The hub joins a door handle's grip to a switch's shaft, and the shaft leaves it whenever the door opens. Z runs forward from the thrust face behind the handle's fixed collar, mm.
- Collar: bore 19.54, from Z 0 to 3.9, sealed with a 17 x 1.5 O-ring.
- Grip: starts at Z 4.2, with a tapered square hole, 9.7 across there, ending at Z 16.7. An M4 screw from the front holds it.
- Shaft: 6 square, pointed to 3 across, tip at Z 8.4. It may stand 2 further in, and arrive 1 out of line.
- Cross pin through the shaft at Z -1.1: 2.5 across, 14 long. The shaft may enter only when grip and switch agree.
- A latch plate moves behind Z -4.5. Its post stands forward of that, to Z -0.5; with the switch off it comes within 7.7 of the axis, from the side square to the cross pin, and its thinner tip, up to Z 1.2, within 9.7.
- Torque: up to 9.3 N m if the switch jams.
- 20,000 a year.

This small part has square, round and slotted features in one line, all open to one end or the other. Zinc casts them in a plain two-part die; only the M4 hole is drilled and tapped afterwards.

From the rear, a flange bears behind the collar. It is trimmed to 15 mm one way, which clears the latch's post by 0.2 mm, and left long where the pin's slot crosses it. A 19.3 mm journal runs in the bore. In front of it a 17.1 mm seat leaves 1.22 mm for the 1.5 mm O-ring, a squeeze of about 18%; the grip closes that groove. A tapered 9.6 mm square then drives the grip.

The socket is 6.4 mm at its mouth, narrows with the draft, and has a 1.8 mm funnel that catches the point up to 3.5 mm aside. A slot 3.8 x 14.8 mm admits the cross pin in one line only.

The square's walls are about 1.5 mm: 9.3 N m gives some 50 MPa of shear.

The part in CadQuery (millimetres):

```python
"""Hub. Z here runs forward from the switch's mounting face; the brief's Z 0 is at 144.6."""

from math import radians, tan
import cadquery as cq

DRAFT = 0.6
DIE_DRAFT = 1.8
SQUARE = 6
SHAFT_TOP = 153
CROSS_PIN_Z, CROSS_PIN_L = 143.5, 14
GRIP_BASE = 148.8
HUB_REAR, HUB_THRUST, HUB_TOP, HUB_KEY, HUB_R, HUB_FLANGE = 140.4, 144.4, 161.3, 9.6, 9.65, 11.2
O_RING, O_RING_Z = (17, 1.5), 147.3
CROSS_HOLE = 2.5


def level(z):
    return cq.Workplane("XY", origin=(0, 0, z))


def inset(length, angle=DRAFT):
    """How far a drafted wall moves inward over a length."""
    return length * tan(radians(angle))


def hub_casting():
    """Socket with a funnel for a 6 mm square shaft, and a slot that takes the cross pin only when handle and switch agree;
    runs in the collar, carries the O-ring and is screwed into the grip"""
    bore, cord = O_RING
    levels, reach = (HUB_THRUST, O_RING_Z - cord / 2 - 0.15, GRIP_BASE - 0.1), 2.7  # depth beyond the shaft's tip and pin: 2 for a shaft further in, 0.7 to spare

    # flange with two flats
    step = inset(HUB_THRUST - HUB_REAR, 2)
    flange = (
        cq.Workplane("XZ")
        .polyline([(0, HUB_REAR), (HUB_FLANGE - step, HUB_REAR), (HUB_FLANGE, HUB_THRUST), (0, HUB_THRUST)])
        .close()
        .revolve(360, (0, 0, 0), (0, 1, 0))
    )
    flats = (
        cq.Workplane("XZ")
        .polyline([
            (-7.5 + step, HUB_REAR),
            (7.5 - step, HUB_REAR),
            (7.5, HUB_THRUST),
            (-7.5, HUB_THRUST),
        ])
        .close()
        .extrude(1.5 * HUB_FLANGE, both=True)
    )

    # running surface and O-ring seat
    seat = bore / 2 + 0.05
    barrel = (
        cq.Workplane("XZ")
        .polyline([
            (0, levels[0]),
            (HUB_R, levels[0]),
            (HUB_R - inset(levels[1] - levels[0]), levels[1]),
            (seat, levels[1]),
            (seat - inset(levels[2] - levels[1]), levels[2]),
            (0, levels[2]),
        ])
        .close()
        .revolve(360, (0, 0, 0), (0, 1, 0))
    )

    key = level(levels[-1]).rect(HUB_KEY, HUB_KEY).extrude(HUB_TOP - levels[-1], taper=DIE_DRAFT)
    socket = (
        level(HUB_REAR)
        .rect(SQUARE + 0.4, SQUARE + 0.4)
        .extrude(SHAFT_TOP + reach - HUB_REAR, taper=DRAFT)
    )
    slot = (
        level(HUB_REAR)
        .rect(CROSS_HOLE + 1.3, CROSS_PIN_L + 0.8)
        .extrude(CROSS_PIN_Z + CROSS_HOLE / 2 + reach - HUB_REAR, taper=1)
    )

    return (
        flange.intersect(flats)
        .union(barrel)
        .union(key)
        .cut(socket)
        .edges(cq.selectors.BoxSelector((-4, -4, HUB_REAR - 0.1), (4, 4, HUB_REAR + 0.1)))
        .chamfer(1.8)
        .cut(slot)
    )


# tapped M4
result = hub_casting().cut(level(HUB_TOP).circle(2).extrude(-7))
```
